A trailer's drawbar is a square steel tube, 45 x 45 with 3 mm walls. M10 bolts cross it from side to side and clamp plates, a coupler or a fork against its flanks. The thin walls would cave in under the bolts, so each bolt needs a support inside the tube.

- Bolt: M10, tightened to 25 kN.
- The clamped plates lie flat on both flanks, so nothing may stand proud of the 45 mm width.
- The bolt is on the tube's centreline. A 6 mm cable runs along the floor of the tube and must pass below the support.
- The support must stay in place when the bolt is out.
- Outdoors, in mud.
- Each drawbar has 12 such bolts: 360 supports a year.

A plain length of steel tube does this, sawn to 45 mm, so it reaches from flank to flank and carries the clamp force past the walls. Mild steel matches the drawbar and welds to it. The sleeve passes through both walls, is welded there and dressed flush, so it cannot drop out and the plates still lie flat.

The section is 18 x 3.5 mm, which leaves an 11 mm bore for the M10 bolt. Its area is 159 mm2, so 25 kN gives 157 MPa against a yield of 235. A 15 x 2 mm tube would have 82 mm2 and yield at 306 MPa.

Below the sleeve, 19.5 - 9 = 10.5 mm stays free inside the drawbar for the 6 mm cable.

The model, in build123d:

```python
"""Drawbar sleeve."""

from functools import cache
from build123d import *

DRAWBAR = 45
SPACER_D = 18
SPACER_WALL = 3.5


def outline(points):
    """A face through corners (u, v), or (u, v, radius) where they are rounded."""
    face = Face(Wire.make_polygon([p[:2] for p in points]))
    for p in points:
        if len(p) > 2 and p[2]:
            face = face.fillet_2d(p[2], [face.vertices().sort_by_distance(p[:2])[0]])
    return face


def rectangle(u0, u1, v0, v1, r=0):
    return [(u0, v0, r), (u1, v0, r), (u1, v1, r), (u0, v1, r)]


def turned(profile, mode=Mode.ADD):
    """Revolves a half section (radius, z) about z."""
    revolve(Plane.XZ * outline(profile), Axis.Z, mode=mode)


@cache
def make_drawbar_sleeve():  # welded through both walls and dressed flush, so that the bolts don't crush the tube
    with BuildPart() as sleeve:
        turned(rectangle(SPACER_D / 2 - SPACER_WALL, SPACER_D / 2, -DRAWBAR / 2, DRAWBAR / 2))
    return sleeve.part


result = make_drawbar_sleeve()
```
